Two of these, left and right, carry the cross bridges of a switchboard chassis inside its steel box. 3,000 a year.

- Datum: the lower box stud, heights upward.
- Box studs: M6 at 0 and 594, each with a flange nut 14.2 across behind and in front. The chassis goes onto all four studs at once.
- The front face stands 18.5 in front of the box's back sheet.
- Bridge feet lie on the front face, from 12 inside the stud line to 10 outside it. Their 6 mm holes are on that line at 46.5, 63.5, 256.5, 273.5, 335 and 461. Nuts are tightened from the front.
- Room: insulators begin 19 outside the stud line. The chassis enters through an opening 630 high.
- Load toward the wall: 124 N at the foot at 256.5 and 273.5, with 17 N at the foot at 46.5 and 63.5. No lasting bend is wanted.
- Dry room.

This is a beam on two studs 594 apart, loaded near its middle. I fold it as a channel from 2 mm mild steel, turret punched, bent on a brake and powder coated.

The web is 24 wide. Inside the bends that leaves 16 flat, enough for the 14.2 nuts behind and in front. The length of 610 puts 8 beyond each stud, so the nuts bear fully, and it passes the 630 opening.

The lower stud carries 84 N. At the hole at 273.5 the moment is 84 × 273.5, less 4,700 from the loads below it, or about 18,300 N·mm. A flat strip has 13 mm³ there and would see about 1,400 MPa. A channel 12 deep has 127 mm³ and sees 144 MPa. That misses the 120 I allow for this steel by 24, and such an upright may keep a bend. So I make the channel 14 deep: that gives 172 mm³ and 106 MPa, and leaves 4.5 to the back sheet. A lasting bend still has to be tested for.

Clinch studs M5 in six 5 mm holes let the bridge nuts go on from the front. The 7.5 stud holes give 1.5 play for four studs at once. Every hole is on the centreline, so one part serves both sides.

The part in CadQuery (millimetres):

```python
"""Upright.

The origin is at mid-length on the front face, 297 above the lower box stud; y runs up and z away from the wall.
UPRIGHT_Y, MAIN_YS, BUS_YS and FOOT_YS count from the underside of the box, 50 below that stud.
"""

import cadquery as cq

CHASSIS_T = 2
UPRIGHT_W, UPRIGHT_D, UPRIGHT_L, UPRIGHT_Y = 24, 14, 610, 347
STUD_PITCH = 594
STUD_HOLE = 7.5
CLINCH_STUD = 5
MAIN_YS = (385, 511)
BUS_YS = (105, 315)
MAIN_FEET, BUS_FEET = (0,), (-8.5, 8.5)
FOOT_YS = [y + k for ys, feet in ((MAIN_YS, MAIN_FEET), (BUS_YS, BUS_FEET)) for y in ys for k in feet]


def bar(width, depth, radius):
    """A bar standing on the channel's open side, with its upper long edges rounded."""
    return (
        cq.Workplane("XY", origin=(0, 0, -UPRIGHT_D))
        .box(width, UPRIGHT_L, depth, centered=(True, True, False))
        .edges("|Y and >Z")
        .fillet(radius)
    )


# A channel whose web has its outer face on z = 0.
channel = bar(UPRIGHT_W, UPRIGHT_D, 2 * CHASSIS_T).cut(
    bar(UPRIGHT_W - 2 * CHASSIS_T, UPRIGHT_D - CHASSIS_T, CHASSIS_T)
)

upright = (
    channel.copyWorkplane(cq.Workplane("XY"))
    .pushPoints([(0, -STUD_PITCH / 2), (0, STUD_PITCH / 2)])
    .hole(STUD_HOLE)
    .copyWorkplane(cq.Workplane("XY"))
    .pushPoints([(0, y - UPRIGHT_Y) for y in FOOT_YS])
    .hole(CLINCH_STUD)
)

result = upright
```
